- Bearing that lets a robot's squeegee roll 1.5° each way, so that both blade tips stay on the floor.
- Datum: underside of the steel plate that carries it, on the centre line. x across, z up.
- Plate: 4.5 mm holes at x ±29, for M4 screws that pass through from below.
- Pin: 9.9 mm, fore and aft at z -10. Between its head and the rocking plate there are 25.9 mm, and the pin must turn freely.
- Before the pin goes in, a driver must bring a screw with a 7 mm head and its 9 mm washer up through the block, into the lift actuator's rod straight above on the centre line.
- Loads: 50 N up from the floor, on blades about 35 mm behind the block's middle; about 25 N of rearward drag at the floor, 48 mm below the pin.
- Dirty water and detergent, no greasing. 2,000 a year.

No grease and constant water point to acetal on a steel pin: it slides dry and hardly swells. The shape is a plain bar, so I saw it from stock and drill it. A mould would only repeat the same box.

The block is 25 mm wide, which leaves the pin 0.9 mm of end play. It is 20 mm high, with the 10 mm reamed bore in the middle and 5 mm of material above and below. At 72 mm long it has 7 mm beyond each screw's centre.

A 9.5 mm hole runs down through the middle for the driver and crosses the pin's bore. It costs bearing length: 15.5 mm is left, and 50 N over 9.9 x 15.5 mm is only 0.3 MPa. The tipping counts for more: 50 N x 35 mm and 25 N x 48 mm add up to 2950 N mm. The two remaining lands at the ends of the bore take that best. Their middles are 17.25 mm apart, so the rear one bears 171 + 25 = 196 N, which is 2.6 MPa on 9.9 x 7.75 mm. That is still little for acetal that only rocks slowly.

CAD program (FreeCAD, mm):

```python
"""Pivot block. The origin lies on the floor under the robot's drive axle, with +y to the rear; the brief's datum is at y 166, z 58."""

import FreeCAD as App
import Part
from FreeCAD import Vector

Y, Z = Vector(0, 1, 0), Vector(0, 0, 1)
SIDES = (1, -1)  # left, right
PLATE = 3
CLEAR = {3: 3.4, 4: 4.5, 5: 5.5, 6: 6.6, 8: 9}  # clearance holes
BRIDGE_Z = 139
GUIDE_RISE = 78
STIRRUP_X = 29
SQUEEGEE_LIFT = Vector(0, 166, BRIDGE_Z - GUIDE_RISE)
PIVOT_Z = 48
PIVOT_D = 10
PIVOT_BLOCK = (72, 25, 20)


def mirrored(*points):
    return [(s * x, *rest) for s in SIDES for x, *rest in points]


def holes(points, way, d, reach):
    """Through holes in a wall that lies within reach of the points."""
    return [Part.makeCylinder(d / 2, 2 * reach, Vector(*p) - way * reach, way) for p in points]


PIVOT_ACCESS = 9.5

y, z = SQUEEGEE_LIFT.y, SQUEEGEE_LIFT.z
length, width, height = PIVOT_BLOCK
part = Part.makeBox(length, width, height, Vector(-length / 2, y - width / 2, z - PLATE - height))
part = part.cut(holes([(0, y, PIVOT_Z)], Y, PIVOT_D, width))
part = part.cut(holes(mirrored((STIRRUP_X, y, PIVOT_Z)), Z, CLEAR[4], height))
part = part.cut(holes([(0, y, PIVOT_Z)], Z, PIVOT_ACCESS, height))  # for the screw in the actuator's rod

result = part
Part.show(result)
```
